- One of two equal links that keep a gripper finger parallel as it opens.
- Datum: the fixed pin in the hand's frame, 4 mm, hardened.
- The finger's pin, also 4 mm, must stay 75 mm away. The link swings 17° one way and 18° the other from its middle position.
- The finger takes it in a slot 10.6 mm wide. The frame's side plates stand 26 mm apart, with spacers filling what the link leaves.
- The second link, a bar 8 mm wide in the same plane, comes within 13 mm, centre to centre, when the gripper is shut.
- Gripping at 40 N puts about 200 N of pull in this link.
- It shows, and gets wiped with disinfectant.
- 400 a year.

Strength is no issue: 200 N on a bar of 6 by 10 mm is 3 MPa. Play at the pins is, because it shows up larger at the fingertip.

I make the link 10 mm thick, so each pin bears over a long hole at 5 MPa and the finger's slot guides it with 0.3 mm on either side. Both holes are 4.05 mm and are reamed in one set-up, which fixes their 75 mm spacing. A difference from the other link would tilt the finger.

The eyes are 11 mm across, leaving 3.5 mm of metal round each pin. With the gripper shut, an eye still clears the neighbouring bar by about 3.5 mm. Fillets of 2.1 mm join bar and eyes.

It is milled from 6061 bar, since 400 a year do not pay for a die, then tumbled and anodised dark to stand up to wiping.

The model, in build123d:

```python
"""Finger link."""

import math
from build123d import *

LINK_L = 75
LINK_T = 10
FINGER_ANGLE = 12
PIN_D = 4
PIN_PLAY = 0.05
Z = Vector(0, 0, 1)
ADD = Mode.ADD
CUT = Mode.SUBTRACT


def sin(degrees):
    return math.sin(math.radians(degrees))


def cos(degrees):
    return math.cos(math.radians(degrees))


def polar(r, angle, z=0):
    return Vector(r * cos(angle), r * sin(angle), z)


def seat(point, way=Z, across=None):
    """A place whose z points out of the work."""
    return Location(Plane(origin=Vector(point), x_dir=across, z_dir=Vector(way)))


def rod(d, start, end, at=Location(), mode=ADD):
    with Locations(*(p * Pos(0, 0, (start + end) / 2) for p in (at if isinstance(at, list) else [at]))):
        Cylinder(d / 2, abs(end - start), mode=mode)


def holes(seats, d, depth, above=0.5):
    rod(d, above, -depth, list(seats), CUT)


ends = [(LINK_L, 90 - FINGER_ANGLE, 11, 6)]

with BuildPart() as part:
    with BuildSketch() as outline:
        Circle(5.5)
        for length, angle, eye, bar in ends:
            with Locations(Rot(0, 0, angle)):
                Rectangle(length, bar, align=(Align.MIN, Align.CENTER))
            with Locations(polar(length, angle)):
                Circle(eye / 2)
        corners = [v for v in outline.vertices() if len({e.geom_type for e in outline.edges() if v in e.vertices()}) > 1 or len(ends) > 1 and Vector(v).length < 8 and all(e.geom_type == GeomType.LINE for e in outline.edges() if v in e.vertices())]
        fillet(corners, 2.1)
    extrude(amount=LINK_T / 2, both=True)
    holes([seat(p + Z * LINK_T / 2) for p in (Vector(), polar(*ends[0][:2]))], PIN_D + PIN_PLAY, LINK_T + 1)

result = part.part
```
